This is the deck of a 250 g classroom robot that turns on the spot; 1,000 a year. Datum: its centre, x to the rear, y sideways, in mm.

M3 fasteners pass at (5, ±31) for the gearbox, (58.5, ±13.5) for the rear support, (-57.1, ±10.1) for the sensors, and (-22, -8.9), (-22, 19.1), (30, 24.1) for the controller. Gearbox lugs push up with 16 N each at x = -11 and 6 N each at x = 44, |y| = 25.6 to 27.2. Tyres run 1.5 below, at |y| = 40 to 56, x = ±18.

A battery 17 wide lies along the centre line, from x = 1 to 61, under a strap 10 x 1.2 at x = 46.5. A cable tie 2.5 wide passes at (47.6, 21.7) and (53.8, 21.7); it holds a power connector on the deck at x = 48 to 53, y = 19 to 39. Motor wires rise at (36.5, ±33). Three sensor leads a side drop at x = -15 to -21, |y| = 29 to 35. Pupils will bolt on extras. The storage tray is 160 square.

Everything here is a hole pattern in a flat deck, so I laser-cut it from 3 mm acrylic: no tool to pay for, and light. It is a disc of 132 mm. The tyres' outer corners reach 59 mm from the centre, inside the 66 mm rim, so no wheel catches in a turn.

All M3 holes are 3.2 mm. A window of 45 x 31 mm over each wheel lets the sensor leads through and shows the tyre. A tab 23 mm long reaches into it from the inside to carry the gearbox screw, with 2.9 mm of acrylic beyond the hole. Inside corners are rounded, since acrylic cracks from sharp ones.

For extras there are ten curved slots on a 58 mm radius, 2.2 mm wide, each opened to 3.2 mm at three places; four of them run out into the windows at one end. The ends of the front slot take the sensors, and one end of a rear slot takes the tie. The connector blocks the rest of that slot, and the slot at the very rear lies under the battery, so eight are left for extras. The strap has two slots of 11.6 x 2.2 mm beside the battery. The thinnest place is 1.5 mm, at the rim beside the slots outside the windows.

The model, in CadQuery:

```python
"""Plate."""

import math
import cadquery as cq

M3_CLEAR = 3.2
PLATE_D = 132
PLATE_T = 3
WINDOW_L, WINDOW_IN, WINDOW_OUT, WINDOW_R, CORNER_R = 45, 28.5, 59.5, 3, 0.8
INNER_TAB_L, INNER_TAB_Y, OUTER_TAB_L, OUTER_TAB_Y = 23, 35.5, 15, 57.5
SLOT_W, BRIDGE_SLOT_L, BRIDGE_SLOT_Y = 2.2, 22, 62.5
SLOT_R, SLOT_HALF, SENSOR_SLOT_HALF = 58, 8, 10
SLOT_ANGLES = (0, 30, 60, 120, 150, 210, 240, 300, 330)
WIRE_HOLE = (36.5, 33)
SPARE_HOLES = ((-38.5, 10.5), (-3, 18), (17.5, 24.5), (36.5, 40.5))
SPARE_SLOT_X, SPARE_SLOT_L = -6.5, 3
EAR_X = 5
EAR_Y = 31
CASTER_X = 58.5
CASTER_EAR_Y = 13.5
UNO_W = 53.34
UNO_REAR = 44


def uno(u, v):
    """A place on the Uno, measured from the corner by its power jack."""
    return (UNO_REAR - u, UNO_W / 2 - v)


UNO_POSTS = (uno(66.04, 35.56), uno(66.04, 7.62), uno(13.97, 2.54))
BATTERY_SIZE = (60, 17, 13)
STRAP_X = 46.5
STRAP_W = 10
XT30_SIZE = (5.2, 10.2)
TIE_T = 1
TIE_ANGLE = math.radians(SLOT_ANGLES[1] - SLOT_HALF)
TIE_SPAN = XT30_SIZE[0] + TIE_T
XT30_X = SLOT_R * math.cos(TIE_ANGLE) - TIE_SPAN / 2
TIE_Y = SLOT_R * math.sin(TIE_ANGLE)


def polar(radius, degrees):
    return (radius * math.cos(math.radians(degrees)), radius * math.sin(math.radians(degrees)))


def both_sides(*points):
    return [(x, side * y) for x, y in points for side in (-1, 1)]


def bars(points, length, width, radius):
    """Upright bars with rounded corners, as thick as the plate."""
    return cq.Workplane("XY").pushPoints(points).rect(length, width).extrude(PLATE_T).edges("|Z").fillet(radius)


inner_tab = cq.Workplane("XY").center(0, WINDOW_IN).rect(INNER_TAB_L, 2 * (INNER_TAB_Y - WINDOW_IN)).extrude(PLATE_T)
outer_tab = cq.Workplane("XY").center(0, WINDOW_OUT).rect(OUTER_TAB_L, 2 * (WINDOW_OUT - OUTER_TAB_Y)).extrude(PLATE_T)
window = (
    cq.Workplane("XY")
    .center(0, (WINDOW_IN + WINDOW_OUT) / 2)
    .rect(WINDOW_L, WINDOW_OUT - WINDOW_IN)
    .extrude(PLATE_T)
    .edges("|Z and >Y")
    .fillet(WINDOW_R)
    .cut(inner_tab)
    .cut(outer_tab)
    .edges("|Z")
    .filter(lambda e: e.Center().y < WINDOW_OUT - WINDOW_R - 0.1 or abs(e.Center().x) <= OUTER_TAB_L / 2 + 0.1)
    .fillet(CORNER_R)
)

slots = [(angle, SLOT_HALF) for angle in SLOT_ANGLES] + [(180, SENSOR_SLOT_HALF)]
plate = (
    cq.Workplane("XY")
    .circle(PLATE_D / 2)
    .extrude(PLATE_T)
    .cut(window)
    .cut(window.rotate((0, 0, 0), (0, 0, 1), 180))
    .cut(bars([(0, -BRIDGE_SLOT_Y), (0, BRIDGE_SLOT_Y)], BRIDGE_SLOT_L, SLOT_W, CORNER_R / 2))
)

# Curved slots, with a screw hole at each end and in the middle
for angle, half in slots:
    inner, outer = SLOT_R - SLOT_W / 2, SLOT_R + SLOT_W / 2
    plate = (
        plate.moveTo(*polar(inner, angle - half))
        .threePointArc(polar(inner, angle), polar(inner, angle + half))
        .lineTo(*polar(outer, angle + half))
        .threePointArc(polar(outer, angle), polar(outer, angle - half))
        .close()
        .cutBlind(PLATE_T)
        .pushPoints([polar(SLOT_R, angle + k * half) for k in (-1, 0, 1)])
        .circle(M3_CLEAR / 2)
        .cutBlind(PLATE_T)
    )

holes = both_sides((EAR_X, EAR_Y), (CASTER_X, CASTER_EAR_Y), WIRE_HOLE, *SPARE_HOLES)
holes += [*UNO_POSTS, (XT30_X - TIE_SPAN / 2, TIE_Y)]
plate = (
    plate.pushPoints(both_sides((SPARE_SLOT_X, EAR_Y)))
    .slot2D(SPARE_SLOT_L + M3_CLEAR, M3_CLEAR)
    .cutBlind(PLATE_T)
    .pushPoints(holes)
    .circle(M3_CLEAR / 2)
    .cutBlind(PLATE_T)
    .cut(bars(both_sides((STRAP_X, (BATTERY_SIZE[1] + SLOT_W) / 2)), STRAP_W + 2 * CORNER_R, SLOT_W, CORNER_R))
)

result = plate
```
